Inboard half of the outer cover on the post of an arm support, beside the user. x is forward and z up from the shoulder axis; y is from the seam.
- Other half: meets it at y = 0. At (80, 7) that half has a recess 11.3 mm wide, with its floor at y = -2.5, and an M5 screw that needs a nut here.
- Fixed axle on the shoulder axis: M5 thread, end at y = 43.5.
- Chassis plate: outer face at y = 29.3, M4 thread at (67, -242).
- A drum, 134 mm in diameter, turns about the shoulder axis out to y = 42.
- The arm's upright, 50 mm wide, rises from the drum. When it leans fully forward, its front is at x = 69.3 where z = 28.
- The upright's tail swings with it under the axis, out to y = 22.9. Its front end, 11 mm wide and 72 mm from the axis, comes up to 15.5 degrees below the horizontal.
- Gearmotor: 32 mm in diameter, upright at x = 60, y = 4.5, from z = -155 to -65.
- A fixed 48 mm neck at x = 34 passes through the bottom, at z = -252.
- The rear edge runs from (-18, -12) to (52, -225), and from there along the sole back to (-20, -250.3). A separate rear cover meets it below z = -62.
- A round badge, 35 x 1.5, marks the shoulder.
- Nothing beyond y = 60. Knocks and splashes; 100 a year.

This is a thin shell with deep bosses that point inward, a nut pocket and a bulge round the motor. At 100 a year I sinter it from PA12 and paint it: no mould, no draft, and a tough wall of 2.5 mm. The collar's top is thicker, up to 10 mm, and so is the shoulder's boss, with 8 mm under the badge.

Three screws hold it. At the shoulder a boss stands on the axle's end, with a countersunk M5 under the badge, which lies flush in its recess. That boss ends at y = 53 and is the widest point. At the toe a column stands on the chassis plate, with 3.7 mm of plastic under the screw's head. At the front an 11 mm spigot enters the other half's recess and keeps the seam flush. A hexagon pocket 8.3 mm wide stops the M5 nut from turning, so one key closes the collar.

The drum has 1.3 mm of clearance round its rim and 1.5 at its side. The upright has 0.7 in front when it leans fully forward, and its tail has 0.6 at the side. The neck's hole is 49 mm wide. At the seam each half stands back 0.2 mm, so paint and small distortions don't make the halves bind.

The model, in CadQuery:

```python
"""Far frame: the inboard half. Its shell is built as the near, outboard half, at y < 0, and then mirrored."""

import math
import cadquery as cq

SWIVEL_X = 34
WALL = 2.5
HEAD_W, SIDE_TAPER = 51, 0.054  # half width at the shoulder, and its loss for each mm down
SOLE_Z = -252
BOSS_R, BOSS_W = 21, 53
BADGE_D, BADGE_T, BEZEL_D = 35, 1.5, 38
NOSE_X, COLLAR_TOP, COLLAR_R = 93, 28, 36
CROTCH, TOE_X = (35, -71), 83
LEG_TOP, LEG_FOOT, HEEL = (-18, -12), (52, -225), (-22, -251)  # rear edge of the frame's leg
COLLAR_SCREW, COLLAR_SEAT = (80, 7), 24
TOE_SCREW, TOE_SEAT = (67, -242), 33
BULGE_X = 32  # middle of its elliptical sections: z, front, half width
BULGE = [(-5, 84, 38), (-53, 89, 39), (-100, 91, 38), (-150, 89, 36), (-190, 83, 31), (-215, 75, 23), (-235, 64, 12)]
COVER_R = 22
SEAM = 0.2  # half the gap between two shells
DRUM_R = 67
DRUM_W = 42
NECK_D = 48
CHASSIS_Y, CHASSIS_T = 24.5, 4.76
SPAR_Y = 13.5
SPAR_T = 3.04
HUB_T = 6.35
TAIL_R = 72


def sin(degrees):
    return math.sin(math.radians(degrees))


def cos(degrees):
    return math.cos(math.radians(degrees))


def polar(r, degrees, about=(0, 0)):
    return about[0] + r * cos(degrees), about[1] + r * sin(degrees)


HUB_OUT = SPAR_Y + SPAR_T + HUB_T


def outline(*corners):
    """A sketch through corners (x, y), or (x, y, radius) where they are rounded."""
    sketch = cq.Sketch().polygon([c[:2] for c in (*corners, corners[0])])
    for x, y, r in [c for c in corners if len(c) > 2]:
        sketch = sketch.vertices(cq.selectors.NearestToPointSelector((x, y, 0))).fillet(r).reset()
    return sketch


def disc(d, centre=(0, 0)):
    return cq.Sketch().push([centre]).circle(d / 2).reset()


def arc_slot(r, start, end, width):
    h, middle = width / 2, (start + end) / 2
    inner = polar(r - h, start), polar(r - h, middle), polar(r - h, end)
    outer = polar(r + h, end), polar(r + h, middle), polar(r + h, start)
    return (
        cq.Sketch()
        .arc(*inner)
        .arc(inner[2], polar(h, end + 90, polar(r, end)), outer[0])
        .arc(*outer)
        .arc(outer[2], polar(h, start - 90, polar(r, start)), inner[0])
        .assemble()
    )


def across(sketch, y0, y1):
    """Extrudes a side view (x, z) from y0 to y1."""
    return cq.Workplane("XZ", origin=(0, y0, 0)).placeSketch(sketch).extrude(y0 - y1)


def upward(sketch, z0, z1):
    """Extrudes a plan view (x, y) from z0 to z1."""
    return cq.Workplane("XY", origin=(0, 0, z0)).placeSketch(sketch).extrude(z1 - z0)


def beyond(origin, normal, x_dir):
    """A block that fills the space on the outer side of a plane."""
    return cq.Workplane(cq.Plane(origin, x_dir, normal)).rect(1000, 1000).extrude(500)


CLEAR = {2: 2.4, 3: 3.4, 4: 4.5, 5: 5.5, 6: 6.6}
SINK = {3: 6.72, 4: 8.96, 5: 11.2, 6: 13.44}  # ISO 10642 heads


def side_y(z):
    return HEAD_W + SIDE_TAPER * z


def leg_x(z):
    """Rear edge of the side frame's leg."""
    return LEG_TOP[0] + (LEG_FOOT[0] - LEG_TOP[0]) * (z - LEG_TOP[1]) / (LEG_FOOT[1] - LEG_TOP[1])


def tapered(profile, inset, edge):
    """A side view extruded out to the sloping near face, and rounded there."""
    slab = across(profile, 5, -70).cut(beyond((0, inset - HEAD_W, 0), (0, -1, -SIDE_TAPER), (1, 0, 0)))
    return slab.faces("<Y").edges().fillet(edge)


def frame_body(w=0):
    """Near half of the Y-shaped frame, w under its skin: collar, leg and sole."""
    root, tip = (CROTCH[0] - 1.2 * w, CROTCH[1] + 0.2 * w), (NOSE_X + 20, 16 + 1.6 * w)  # the collar's underside
    front = outline((-90, 80), (-90, -300), (TOE_X + 13 - w, -300), (*root, 24 + w), tip, (NOSE_X + 20, 80))
    rest = outline((-60, BOSS_R - 5 - w), (NOSE_X + 9, COLLAR_TOP + 3 - w), (NOSE_X + 9, -100), (TOE_X + 1 - w, SOLE_Z + w, 11 - w), (-60, SOLE_Z + w))
    nose = outline((-80, 30), (-80, w - HEAD_W - 5), (35, w - HEAD_W - 5, 100), (NOSE_X - w, w - HEAD_W + 1, COLLAR_R - w), (NOSE_X - w, 30))
    under = (tip[1] - root[1], 0, root[0] - tip[0])
    collar = (
        upward(nose, SOLE_Z - 5, COLLAR_TOP - 4 * w)
        .faces(">Z").edges().fillet(11 - w)
        .cut(beyond((root[0], 0, root[1] - 0.3), under, (0, 1, 0)))
        .faces(cq.selectors.ParallelDirSelector(cq.Vector(*under)))
        .edges()
        .filter(lambda e: e.Center().x > -70 and e.Center().y < 29)
        .fillet(8 - w)
        .union(across(outline((-90, 10), (CROTCH[0] + 12, 10), (CROTCH[0] + 12, CROTCH[1]), (NOSE_X, CROTCH[1]), (NOSE_X, -310), (-90, -310)), -70, 30))
    )
    return tapered(front, w, 10 - w).intersect(tapered(rest, w - 0.05, 4.5 - w)).intersect(collar)


def bulge_body(w=0):
    sections = [
        cq.Wire.makeEllipse(front - BULGE_X - w, half - w, cq.Vector(BULGE_X, 0, z), cq.Vector(0, 0, 1), cq.Vector(-1, 0, 0))
        for z, front, half in BULGE
    ]
    return cq.Workplane(obj=cq.Solid.makeLoft(sections))


def behind_leg():
    """Side view of all that lies behind the frame's leg and above its sole."""
    return outline((leg_x(60), 60), (-120, 60), (-120, HEEL[1]), HEEL, LEG_FOOT)


def frame_shell():
    """What both side frames share, on the near side."""
    heel = HEEL[0] + 2
    shell = (
        frame_body()
        .union(bulge_body())
        .cut(frame_body(WALL))
        .cut(bulge_body(WALL))
        .cut(across(behind_leg(), -70, 70))
        .cut(across(outline((0, 0), polar(60, 95), (-60, 60), polar(60, 198)), -70, 70))
        .cut(upward(outline((-70, 10), (-70, -60), (15, -60), (15, -side_y(SOLE_Z) - 3), (heel, -side_y(SOLE_Z) + 1, COVER_R), (heel, 10)), SOLE_Z - 1, LEG_FOOT[1]))
        .union(across(disc(2 * BOSS_R + 0.6), -DRUM_W - 1.5, -BOSS_W))  # boss of the badge
        .faces("<Y").edges().fillet(1.5)
    )
    # columns of the collar and toe screws
    columns = (
        across(disc(16, COLLAR_SCREW), 0, -60)
        .union(across(disc(13.5, TOE_SCREW), -CHASSIS_Y - CHASSIS_T, -60))
        .intersect(frame_body(1))
    )
    shell = (
        shell.union(columns)
        .cut(across(disc(2 * DRUM_R + 2.6), 10, -DRUM_W - 1.5))  # room for the drum
        .cut(across(outline((0, 10), (DRUM_R + 3, 10), (DRUM_R + 3, 40), (0, 40)), 10, -DRUM_W - 1.5))
        .cut(across(arc_slot(TAIL_R, -32, -12, 12.6), 10, -HUB_OUT - 0.6))  # room for the upright's tail
        .cut(upward(disc(NECK_D + 1, (SWIVEL_X, 0)), SOLE_Z - 1, SOLE_Z + WALL + 0.4))
        .cut(beyond((0, -SEAM, 0), (0, 1, 0), (1, 0, 0)))
    )
    badge_d = BADGE_D + 0.6
    bezel = cq.Solid.makeCone(BEZEL_D / 2, badge_d / 2, (BEZEL_D - badge_d) / 2, cq.Vector(0, -BOSS_W, 0), cq.Vector(0, 1, 0))
    return (
        shell.copyWorkplane(cq.Workplane("XZ", origin=(0, -BOSS_W, 0)))
        .hole(badge_d, BADGE_T)
        .cut(cq.Workplane(obj=bezel))
        .copyWorkplane(cq.Workplane("XZ", origin=(0, BADGE_T - BOSS_W, 0)))
        .cskHole(CLEAR[5], SINK[5], 90, 12)
        .copyWorkplane(cq.Workplane("XZ", origin=(TOE_SCREW[0], -60, TOE_SCREW[1])))
        .cboreHole(CLEAR[4], 11, 60 - TOE_SEAT, 40)
    )


# keeps the nut from turning
nut = (
    cq.Workplane("XZ", origin=(COLLAR_SCREW[0], COLLAR_SEAT, COLLAR_SCREW[1]))
    .polygon(6, 8.3 / cos(30))
    .extrude(COLLAR_SEAT - 60)
)

frame = (
    frame_shell()
    .mirror("XZ")
    .union(across(disc(11, COLLAR_SCREW), 1, -2.5))
    .copyWorkplane(cq.Workplane("ZX", origin=(COLLAR_SCREW[0], 60, COLLAR_SCREW[1])))
    .cboreHole(CLEAR[5], 12, 55 - COLLAR_SEAT, 63)
    .cut(nut)
)

result = frame
```
